- Function: passes the motion of a small crank to a swinging arm, in a jetting tool's oscillator.
- The crank's pin and the arm's pin are parallel, 50 mm apart. They stick out towards each other from opposite sides.
- On each pin sits a sealed ball bearing, 12 x 28 x 8 mm, whose inner ring is fixed. Both bearings lie in one plane.
- The link has nothing else to keep it from wandering sideways along the pins.
- The crank has a 10 mm throw and turns five times a second. Its motor can give 13.5 N m at the crank, so the link sees up to 1,350 N in push and pull.
- Closed housing, damp.
- Quantity: 40 a year.

At 1,350 N, reversing five times a second, the link needs low stress more than a strong material. It is laser-cut from 12 mm plate of 6061-T6, which is light.

The outline is a plain slot shape, 40 mm wide, with its two centres 50 mm apart. That leaves 6 mm of metal round each 28 mm bearing. Across an eye the load gives 1,350 N / 152 mm² = 9 MPa.

The seats are bored 27.98 mm, a light press on the outer rings, and 10 mm deep. Each ends on a 2 mm lip with a 24 mm hole. The two seats open to opposite faces, so one lip stops the link moving one way and the other lip the other way. No circlips are needed in the link. The 12 mm thickness is the bearing's 8 plus 2 on each side, which puts both bearings in the same plane.

The model, in FreeCAD:

```python
"""Crank link. Its two seats open to opposite sides, so that the lips keep it on its bearings both ways."""

import FreeCAD as App
import Part
from FreeCAD import Vector

LINK_LENGTH = 50
LINK_EYE = 40
LINK_BEARING, LINK_LIP = (12, 28, 8), 2  # bearing 6001
UP = Vector(0, 0, 1)
DOWN = Vector(0, 0, -1)


def bore(shape, spots, d, depth):
    """A hole below each spot, whose Z points out of the face."""
    return shape.cut([Part.makeCylinder(d / 2, depth, point, -z) for point, z in spots])


def link_blank(thickness):
    r = LINK_EYE / 2
    outline = Part.Wire([
        Part.LineSegment(Vector(0, -r, 0), Vector(LINK_LENGTH, -r, 0)).toShape(),
        Part.Arc(Vector(LINK_LENGTH, -r, 0), Vector(LINK_LENGTH + r, 0, 0), Vector(LINK_LENGTH, r, 0)).toShape(),
        Part.LineSegment(Vector(LINK_LENGTH, r, 0), Vector(0, r, 0)).toShape(),
        Part.Arc(Vector(0, r, 0), Vector(-r, 0, 0), Vector(0, -r, 0)).toShape(),
    ])
    blank = Part.Face(outline).extrude(Vector(0, 0, thickness))
    holes = [
        Part.makeCylinder(LINK_BEARING[1] / 2 - LINK_LIP, thickness, Vector(x, 0, 0))
        for x in (0, LINK_LENGTH)
    ]
    return blank.cut(holes)


_, seat, wide = LINK_BEARING
link = link_blank(wide + 2 * LINK_LIP)
link = bore(
    link,
    [(Vector(0, 0, wide + 2 * LINK_LIP), UP), (Vector(LINK_LENGTH, 0, 0), DOWN)],
    seat - 0.02,
    wide + LINK_LIP,
)

result = link.removeSplitter()
Part.show(result)
```
